This board is the bottom of a kitchen dresser's lower cupboard. It joins the carcass to the plinth.

Datum: middle of the rear edge, upper face; distances run forward and to each side.

- Below: a plinth 1007 wide and 415 deep, its top 18 down. Screws of 4.2 with 12 mm washers go down into its corner blocks, 457.5 to each side, at 46 and 369 forward.
- Above: two side panels, 18 thick, centred 479.5 to each side. Each brings connector bolts for 5 mm holes at 50 and 340 forward, and 8 mm dowels at 82 and 308. Both reach 11 deep.
- Also above: a post at the front of each side panel, 65 wide and 22 thick. It stands on the board 378 to 400 forward, from 423.5 to 488.5 to each side, and the screws' washers must clear it.
- A back panel, 4 thick and 952 wide, stands 6 to 10 forward and reaches 6 below the upper face.
- Each side panel presses down with up to 930 N.
- Humidity swings from 35 to 70% over the year; the plinth's depth does not change with it.
- The front and end edges show.
- 500 a year.

The plinth keeps its depth while a wide wooden board does not, and that settles the screw holes. I use edge-glued pine, 18 thick, with the grain along the 1007. Across the grain it moves about 1.1% a year, which is 3.6 between the two rows of screws. The front holes are therefore round, 5 wide, and hold the visible edge in place. The rear ones are slots, 11 long, which give a 4.2 screw 6.8 of travel.

The back's groove is 4.4 wide and 6 deep, stopped short of the ends so that it doesn't show there. Its rim has a 1 mm chamfer to lead the sheet in.

Holes for bolts and dowels stop at 12, leaving a third of the board. The showing edges are chamfered 2 above and below. The shop saws it from panel and routes the rest.

CAD program (FreeCAD, mm):

```python
"""Floor."""

import FreeCAD as App
import Part
from FreeCAD import Vector

WIDTH = 977
BASE_D = 400
T = 18  # thickness of the boards
EASE = 2  # chamfer on the edges that show
PLINTH_OUT = 15
INNER = WIDTH - 2 * T
PLINTH_W = WIDTH + 2 * PLINTH_OUT
PLINTH_D = BASE_D + PLINTH_OUT
CORNER_W = 48
CORNER_IN = T + CORNER_W / 2
CORNER_X, CORNER_YS = PLINTH_W / 2 - CORNER_IN, (CORNER_IN - PLINTH_D, -CORNER_IN)
FLOOR_SCREW_IN = 4  # off each block's middle, so that the washers clear the posts
FLOOR_SCREW_X, FLOOR_SCREW_YS = CORNER_X - FLOOR_SCREW_IN, (CORNER_YS[0] + FLOOR_SCREW_IN, CORNER_YS[1] - FLOOR_SCREW_IN)
SLOT_L, SLOT_W = 11, 5  # screw slots that let the boards swell
PLY, PLAY, GROOVE_LEAD = 4, 0.4, 1
BACK_Y = -10
BACK_GROOVE = 6
BACK_W = INNER + 2 * BACK_GROOVE - 1
PITCH = 32
CAM_REAR, CAM_FRONT, BOLT_HOLE = 50, 60, 5
DOWEL_D = 8
FACE_HOLE = 12
HANDS = -1, 1


def cam_ys(depth):
    return -CAM_REAR, CAM_FRONT - depth


def dowel_ys(depth):
    return -CAM_REAR - PITCH, CAM_FRONT + PITCH - depth


def hole(x, y, diameter, depth):
    """A drill that goes down from the top face."""
    return Part.makeCylinder(diameter / 2, depth, Vector(x, y, 0), Vector(0, 0, -1))


def slot(x, y, length, width, depth, angle=0):
    """A round-ended cutter that goes down from the top face."""
    r = width / 2
    c = length / 2 - r
    outline = [
        Part.LineSegment(Vector(-c, -r, 0), Vector(c, -r, 0)),
        Part.Arc(Vector(c, -r, 0), Vector(c + r, 0, 0), Vector(c, r, 0)),
        Part.LineSegment(Vector(c, r, 0), Vector(-c, r, 0)),
        Part.Arc(Vector(-c, r, 0), Vector(-c - r, 0, 0), Vector(-c, -r, 0)),
    ]
    wire = Part.Wire([g.toShape() for g in outline])
    cutter = Part.Face(wire).extrude(Vector(0, 0, -depth))
    cutter.rotate(Vector(0, 0, 0), Vector(0, 0, 1), angle)
    cutter.translate(Vector(x, y, 0))
    return cutter


def deck(depth, out):
    """The floor without its screw holes, with the face that meets the sides uppermost."""
    groove_w = PLY + PLAY
    side_xs = (-(INNER + T) / 2, (INNER + T) / 2)
    groove_rim = App.BoundBox(
        -WIDTH / 2, BACK_Y - 1, -1, WIDTH / 2, BACK_Y + groove_w + 1, 1
    )

    board = Part.makeBox(WIDTH + 2 * out, depth + out, T, Vector(-WIDTH / 2 - out, -depth - out, -T))
    # all the level edges but those at the back
    shown = [e for e in board.Edges if e.BoundBox.ZLength < 1 and e.CenterOfMass.y < -1]
    board = board.makeChamfer(EASE, shown)

    # stopped groove for the back
    board = board.cut(slot(0, BACK_Y + groove_w / 2, BACK_W + groove_w, groove_w, BACK_GROOVE))
    rim = [e for e in board.Edges if groove_rim.isInside(e.BoundBox)]
    board = board.makeChamfer(GROOVE_LEAD, rim)

    holes = [hole(x, y, BOLT_HOLE, FACE_HOLE) for x in side_xs for y in cam_ys(depth)]
    holes += [hole(x, y, DOWEL_D, FACE_HOLE) for x in side_xs for y in dowel_ys(depth)]
    return board.cut(holes)


screw_holes = [hole(s * FLOOR_SCREW_X, FLOOR_SCREW_YS[0], SLOT_W, T) for s in HANDS]
screw_holes += [slot(s * FLOOR_SCREW_X, FLOOR_SCREW_YS[1], SLOT_L, SLOT_W, T, 90) for s in HANDS]
floor = deck(BASE_D, PLINTH_OUT).cut(screw_holes)

result = floor
Part.show(result)
```
